- Carries the bracket of a rope sheave at the foot of a sliding lift frame.
- Datum: a point on the face of the aluminium end block it stands against, at half the block's height and 44 mm to one side of its middle, in line with the ropes. The block is 76 mm high and 19 mm thick, and has two M8 holes tapped right through, 17 mm above and below the datum.
- The sheave hangs between two steel plates, 4.76 mm thick and 22.2 mm apart, which come down on either side of this piece. Its axis is 83 mm above the datum and 7.6 mm out from the block's face.
- Two ropes pull the sheave straight up with 4,060 N at peak.
- A fixed mast stands 43 mm from the block's face.
- The bracket must come off as a unit. 200 a year.

The plates are steel and the frame is aluminium, so something must be welded to one and screwed to the other. A piece of S235 flat bar does both.

It is 22.2 mm wide, to fill the space between the plates, and 64 mm high, which gives each plate a long weld and stays within the 76 mm block. Two 9 mm holes, 34 mm apart, take M8 screws. They carry the pull: 4,060 N over two stress areas of 36.6 mm² is 55 MPa in shear, even with no help from friction.

The bar is 19.05 mm thick. M8 × 35 screws then reach 16 mm into the aluminium, twice their diameter. With their 8 mm heads this piece stands 27 mm out, clear of the mast at 43 mm. The sheave's axis lies within the bar's thickness, so the pull hardly tries to tip it.

The model, in build123d:

```python
"""Foot base."""

from functools import cache
from build123d import *

BAR_19 = 19.05
BAR_22 = 22.225
CLEAR = {3: 3.4, 4: 4.5, 5: 5.5, 6: 6.6, 8: 9, 10: 10.5, 12: 12.5}
SHEAVE_GAP = BAR_22
FOOT_BASE_H = 64
FOOT_SCREWS = (-17, 17)
Y = Vector(0, 1, 0)
Z = Vector(0, 0, 1)
CUT = Mode.SUBTRACT


def span(size, middle=0):
    return middle - size / 2, middle + size / 2


def at(x, y, z, way=Z, across=None):
    """A place whose z looks along way, and whose x along across."""
    return Plane((x, y, z), x_dir=across, z_dir=way).location


def block(xs, ys, zs, mode=Mode.ADD):
    with Locations((min(xs), min(ys), min(zs))):
        Box(*(abs(b - a) for a, b in (xs, ys, zs)), align=(Align.MIN,) * 3, mode=mode)


def rods(d, starts, way, length, mode=Mode.ADD):
    with Locations(*(at(*start, way) for start in starts)):
        Cylinder(d / 2, length, align=(Align.CENTER, Align.CENTER, Align.MIN), mode=mode)


def holes(d, mouths, way, depth):
    rods(d, mouths, way, depth, CUT)


@cache
def make_foot_base():
    with BuildPart() as p:
        block(span(SHEAVE_GAP), (0, BAR_19), span(FOOT_BASE_H))
        holes(CLEAR[8], [(0, 0, v) for v in FOOT_SCREWS], Y, BAR_19)
    return p.part


result = make_foot_base()
```
